This is the container for the foam of an aquarium filter. It hangs under the pump head, lets tank water in near the bottom and shows the dirt. 100,000 a year. Owners pull it off with at most 30 N. Once it is fitted, no opening may be wider than 1.5 mm.

Datum: its joint with the bottom cap, body centre, z up, mm.
- Head: shoulder at z 108. A round-ended plug 52.5×27.5 reaches down 10.5, narrowing 0.6° a side, with side legs down to z 90. Barbs at both sides, 4 wide, 0.5 proud, from z 104 down. An outlet socket, ø18.2, sticks out in front at 14 left, z 103.5, and enters from above.
- Foam: 52.5×27.5×82.5, standing at z 4.
- Cap: 56 wide, from 15.5 behind to 23.5 in front, wall 1.25, with a thumb recess of radius 14.5 centred 33 in front. Its windows, 1.4 below the joint, are 6.6 wide in front and 10.6 behind.

SAN is clear, stiff and cheap to mould. The bore narrows downward by 0.6° a side and squeezes the foam lightly, so that little water slips past it. The foot widens again, and two mould cores meet above it at z 27.

The cap already reaches 8 mm forward, so the foot flares with it. That puts open water in front of the foam. Fifteen slots, 1.3 mm wide and 20.2 mm high, give about 390 mm² there.

At the top, a notch 18.5 mm wide passes the outlet, and a window in each side takes a barb. At the bottom, a skirt 4 mm deep enters the cap, with a ramped barb in front and a square hook behind.

Three ribs stand in a sunk field on the front. The wall is thinnest at the field's top, about 1.0 mm.

The notch and side windows are not sealed, so a little water gets in above the foam. I accept that for a canister that simply pulls off.

CAD program (FreeCAD, mm):

```python
"""Canister."""

import FreeCAD as App
import Part
from FreeCAD import Vector
from math import cos, radians, sin, sqrt, tan

WIDTH, DEPTH, SIDE_R, CORNER_R = 56, 31, 40, 3
CANISTER_H = 108
WALL = 1.6
PLAY = 0.15
RUN = 0.2
MARK_DRAFT = 30  # flanks of ribs, panels and marks
HEAD_CATCH, CAP_CATCH, CAP_HOOK = (4, 0.5, 20), (6, 0.5, 35), (10, 0.5, 35)
HEAD_CATCH_Z, CATCH_ROOT, CATCH_LAND = -4, 0.5, 0.3
PANEL_W = 45.5
SPIGOT_H = 10.5
OUTLET_X, OUTLET_Z = -14, -4.5
SOCKET_R = 9.1
COLLAR_IN, BODY_IN = 0.2, (0.7, 0.4)
FOOT_REACH, FOOT_Z, KNEE_R = 8, (15, 24.5), 7
SCOOP_R, SCOOP_DEPTH = 14.5, 5
SLOTS, SLOT_W, SLOT_PITCH, SLOT_Z = 15, 1.3, 2.65, 4.3
WINDOW_IN, WINDOW_Z, FRONT_RIBS, FRONT_RIB_W = 0.75, (25.5, 96.5), 3, 2
CAP_WALL = 1.25
TAB_T = 1.4
SKIRT_H, SKIRT_T, WAIST_Z, BORE_DRAFT = 4, 1, 27, 0.6
SCOOP_Y = -DEPTH / 2 - FOOT_REACH + SCOOP_DEPTH - SCOOP_R
COLLAR_SIDES = [
    App.Placement(Vector(0, 0, CANISTER_H), App.Rotation(Vector(0, 0, 1), side * 90))
    * App.Placement(Vector(0, WIDTH / 2 - WALL - RUN / 2, HEAD_CATCH_Z), App.Rotation())
    for side in (1, -1)
]
CAP_FRONT = App.Placement(
    Vector(0, SCOOP_Y + SCOOP_R + CAP_WALL, -TAB_T), App.Rotation(Vector(0, 0, 1), 180)
)
CAP_BACK = App.Placement(Vector(0, DEPTH / 2 - CAP_WALL, -TAB_T), App.Rotation())


def outline(arcs):
    """A closed wire of arcs, each given by three points, with lines across the gaps."""
    edges = []
    for arc, following in zip(arcs, arcs[1:] + arcs[:1]):
        edges.append(Part.Arc(*arc).toShape())
        if arc[-1].distanceToPoint(following[0]) > 1e-6:
            edges.append(Part.makeLine(arc[-1], following[0]))
    return Part.Wire(edges)


def plan(inset, reach=0, z=0):
    """The body's outline, moved in by inset, its front drawn forward by reach."""
    hub = Vector(WIDTH / 2 - SIDE_R, 0, z)
    corners = []
    for y, way in ((CORNER_R - DEPTH / 2 - reach, -1), (DEPTH / 2 - CORNER_R, 1)):
        spoke = Vector(sqrt((SIDE_R - CORNER_R) ** 2 - y**2), y, 0)
        start, end = Vector(0, way, 0), spoke * (1 / (SIDE_R - CORNER_R))
        middle = (start + end).normalize()
        corners.append([hub + spoke + d * (CORNER_R - inset) for d in (start, middle, end)])
    front, back = corners
    side = [front[2], Vector(WIDTH / 2 - inset, 0, z), back[2]]
    right = [front, side, back[::-1]]
    left = [[Vector(-p.x, p.y, p.z) for p in reversed(arc)] for arc in reversed(right)]
    return outline(right + left)


def catch(length, depth, ramp, hook=False):
    """A barb in a wall that begins at y = 0, under a window's edge at z = 0. It has a ramp each way, or as a hook a square ledge."""
    run = 1 / tan(radians(ramp))
    crest, foot = -depth * run, -(2 * depth + CATCH_ROOT) * run - CATCH_LAND
    top = [(depth, -RUN), (-CATCH_ROOT, -RUN)] if hook else [(depth, crest), (-CATCH_ROOT, CATCH_ROOT * run)]
    points = [(-CATCH_ROOT, foot), (depth, crest - CATCH_LAND), *top, (-CATCH_ROOT, foot)]
    profile = Part.makePolygon([Vector(-length / 2, y, z) for y, z in points])
    return Part.Face(profile).extrude(Vector(length, 0, 0))


def catch_window(length, depth, ramp, reach=2 * WALL):
    """The opening that takes such a barb."""
    height = 2 * depth / tan(radians(ramp)) + CATCH_LAND + RUN
    width = length + 4 * PLAY
    return Part.makeBox(width, reach, height, Vector(-width / 2, -CATCH_ROOT, -height))


def trunk(heights, insets, drop=0):
    """The canister between two heights, with its flared foot and finger scoop; drop lowers the flare for the inside."""
    (low, high), (in_low, in_high) = heights, insets
    knee, crease = (z - drop for z in FOOT_Z)

    def half(z):
        return DEPTH / 2 - in_low - (in_high - in_low) * (z - low) / (high - low)

    points = [
        (half(low), low), (half(high), high), (-half(high), high), (-half(crease), crease),
        (-half(knee) - FOOT_REACH, knee), (-half(low) - FOOT_REACH, low), (half(low), low),
    ]
    profile = Part.makePolygon([Vector(-WIDTH, y, z) for y, z in points])
    body = Part.Face(profile).extrude(Vector(2 * WIDTH, 0, 0))
    for bend, radius in (
        (Vector(0, -half(knee) - FOOT_REACH, knee), KNEE_R - in_low),
        (Vector(0, -half(crease), crease), 1 + in_low),
    ):
        edge = min(body.Edges, key=lambda e: e.CenterOfMass.distanceToPoint(bend))
        body = body.makeFillet(radius, [edge])
    for way in (1, -1):
        side = Part.makeCone(SIDE_R - in_low, SIDE_R - in_high, high - low)
        side.Placement = App.Placement(
            Vector(way * (SIDE_R - WIDTH / 2), 0, low), App.Rotation(Vector(0, 0, 1), 90)
        )
        body = body.common(side)
    body = body.makeFillet(CORNER_R - in_low, [e for e in body.Edges if e.BoundBox.ZLength > 0.1])
    scoop = Part.makeCone(SCOOP_R + in_low, SCOOP_R + in_high, high - low, Vector(0, SCOOP_Y, low))
    return body.cut(scoop)


def upper_room():
    height = CANISTER_H - WAIST_Z
    waist = plan(WALL + height * tan(radians(BORE_DRAFT)), z=WAIST_Z)
    return Part.makeLoft([waist, plan(WALL, z=CANISTER_H)], True, True)


def lower_room():
    mouth = CAP_WALL + PLAY + SKIRT_T
    return trunk((-SKIRT_H, WAIST_Z), (mouth, mouth + (WAIST_Z + SKIRT_H) * tan(radians(BORE_DRAFT))), drop=0.6)


def window_plan(grow, y):
    corner = 0.6
    x = (PANEL_W - WALL) / 2 - corner
    low, high = WINDOW_Z[0] + corner, WINDOW_Z[1] - corner
    arcs = []
    for start, cx, cz in ((0, x, high), (90, -x, high), (180, -x, low), (270, x, low)):
        angles = [radians(start + turn) for turn in (0, 45, 90)]
        arcs.append([
            Vector(cx + (corner + grow) * cos(a), y, cz + (corner + grow) * sin(a)) for a in angles
        ])
    return outline(arcs)


def rib_plan(x, inset, y):
    half = FRONT_RIB_W / 2 - inset
    low, high = WINDOW_Z[0] - 0.75 + inset, WINDOW_Z[1] + 0.75 - inset
    return Part.makePolygon([
        Vector(x - half, y, low), Vector(x + half, y, low), Vector(x + half, y, high),
        Vector(x - half, y, high), Vector(x - half, y, low),
    ])


def slot(x, z, length, width):
    """An upright slot about (x, z), from the middle out through the front."""
    r, rise = width / 2, (length - width) / 2
    top = [Vector(x + r, 0, z + rise), Vector(x, 0, z + rise + r), Vector(x - r, 0, z + rise)]
    bottom = [Vector(x - r, 0, z - rise), Vector(x, 0, z - rise - r), Vector(x + r, 0, z - rise)]
    return Part.Face(outline([top, bottom])).extrude(Vector(0, -DEPTH, 0))


collar_z = CANISTER_H - SPIGOT_H
window_y = WINDOW_IN - DEPTH / 2

collar = Part.Face(plan(COLLAR_IN, z=collar_z)).extrude(Vector(0, 0, SPIGOT_H))
# skirt for the cap
skirt_in = CAP_WALL + PLAY
skirt = Part.Face(plan(skirt_in, FOOT_REACH, -SKIRT_H)).extrude(Vector(0, 0, SKIRT_H))
skirt = skirt.cut(Part.makeCylinder(SCOOP_R + skirt_in, SKIRT_H, Vector(0, SCOOP_Y, -SKIRT_H)))
cap_catch = catch(*CAP_CATCH)
cap_catch.Placement = CAP_FRONT
cap_hook = catch(*CAP_HOOK, hook=True)
cap_hook.Placement = CAP_BACK
canister = trunk((0, collar_z), BODY_IN)
for part in (collar, skirt, cap_catch, cap_hook):
    canister = canister.fuse(part)
canister = canister.removeSplitter()

# ribs in line with every fifth slot; they stand in a sunk field, not inside the wall
flare = WINDOW_IN * tan(radians(MARK_DRAFT))
field = Part.makeLoft(
    [window_plan(0, window_y), window_plan(flare, window_y - WINDOW_IN)], True, True
)
canister = canister.cut(field)
for i in range(FRONT_RIBS):
    x = (i - (FRONT_RIBS - 1) / 2) * SLOTS / FRONT_RIBS * SLOT_PITCH
    rib = Part.makeLoft(
        [rib_plan(x, 0, window_y), rib_plan(x, flare, window_y - WINDOW_IN)], True, True
    )
    canister = canister.fuse(rib)
canister = canister.removeSplitter()

canister = canister.cut(upper_room()).cut(lower_room())
for side in COLLAR_SIDES:
    opening = catch_window(*HEAD_CATCH)
    opening.Placement = side
    canister = canister.cut(opening)

for i in range(SLOTS):
    x = (i - (SLOTS - 1) / 2) * SLOT_PITCH
    canister = canister.cut(slot(x, (SLOT_Z + FOOT_Z[1]) / 2, FOOT_Z[1] - SLOT_Z, SLOT_W))
# notch for the outlet
notch = slot(
    OUTLET_X,
    CANISTER_H + OUTLET_Z + SOCKET_R,
    2 * SOCKET_R + 2 * (SOCKET_R + PLAY),
    2 * (SOCKET_R + PLAY),
)
canister = canister.cut(notch)

result = canister.removeSplitter()
Part.show(result)
```
